Litter enters a small collecting boat through an elliptical mouth, 112 mm wide and 43 mm high, centred at z 60.5 in a thin front wall that is glued from two halves along x 0. We need the piece that stands on the front of this wall, borders the mouth, ties the halves together and keeps ripples off the deck, whose top is at z 89.5 (z up from the keels, x from the centre line). Each half offers two bosses for 2.9 mm tapping screws, at x ±60 and z 41.5 and 79.5; the hulls' flanks stand at x ±85.5, the wall's foot is at z 33 and a glued lap strip below it ends at z 31.5, litter presses with about 3 N, and 5 are needed a year in fresh water.

One flat plate across both halves does the tying: two screws hold it to each side of the glued seam. It is 163 mm wide, 4 mm clear of each hull, and runs from the lap strip's underside at z 31.5 up to z 102. That leaves an upstand 12.5 mm above the deck against ripples.

The window is 107 x 42.5 mm. Its sides stop 4.8 mm short of the screw holes, so a solid strip remains round each screw, and its sill is level with the mouth's lowest point, so it takes no depth from the mouth. At 2.5 mm thick, backed by the wall, the plate carries 3 N easily.

It is printed in PLA, lying on its back, which needs no support. The two small lugs on the front, each with a hole, then simply point upward. The screw holes are 3.4 mm, to let the four screws find their bosses.

The part in CadQuery (millimetres):

```python
"""Intake frame."""

import cadquery as cq

SIDES = (1, -1)  # port, starboard
M3_CLEAR = 3.4
SMALL_D = 2.5
BASKET_Z = 33
MOUTH_Z = 60.5
MOUTH_B = 21.5
LAP_T = 1.5
FRAME_W, FRAME_T, FRAME_TOP, FRAME_R = 163, 2.5, 102, 3
FRAME_Z, WINDOW_Z = BASKET_Z - LAP_T, MOUTH_Z - MOUTH_B
WINDOW_W, WINDOW_H = 107, 42.5
FRAME_SCREW_X, FRAME_SCREW_Z = 60, (41.5, 79.5)
LUG_X, LUG_W, LUG_Z, LUG_H, LUG_OUT = 62, 4.5, 92, 11, 6


frame = (
    cq.Workplane("XZ")
    .moveTo(0, (FRAME_Z + FRAME_TOP) / 2)
    .rect(FRAME_W, FRAME_TOP - FRAME_Z)
    .moveTo(0, WINDOW_Z + WINDOW_H / 2)
    .rect(WINDOW_W, WINDOW_H)
    .pushPoints([(s * FRAME_SCREW_X, z) for s in SIDES for z in FRAME_SCREW_Z])
    .circle(M3_CLEAR / 2)
    .extrude(FRAME_T)
    .edges("|Y and >Z")
    .fillet(FRAME_R)
)

for s in SIDES:
    lug = (
        cq.Workplane("YZ")
        .workplane(offset=s * LUG_X)
        .moveTo(-FRAME_T - LUG_OUT / 2, LUG_Z)
        .rect(LUG_OUT, LUG_H)
        .moveTo(-FRAME_T - 2.5, LUG_Z - 1)
        .circle(SMALL_D / 2)
        .extrude(LUG_W / 2, both=True)
        .edges("|X and <Y and >Z")
        .fillet(LUG_OUT - 0.5)
        .edges("|X and <Y and <Z")
        .fillet(3)
    )
    frame = frame.union(lug)

result = frame
```
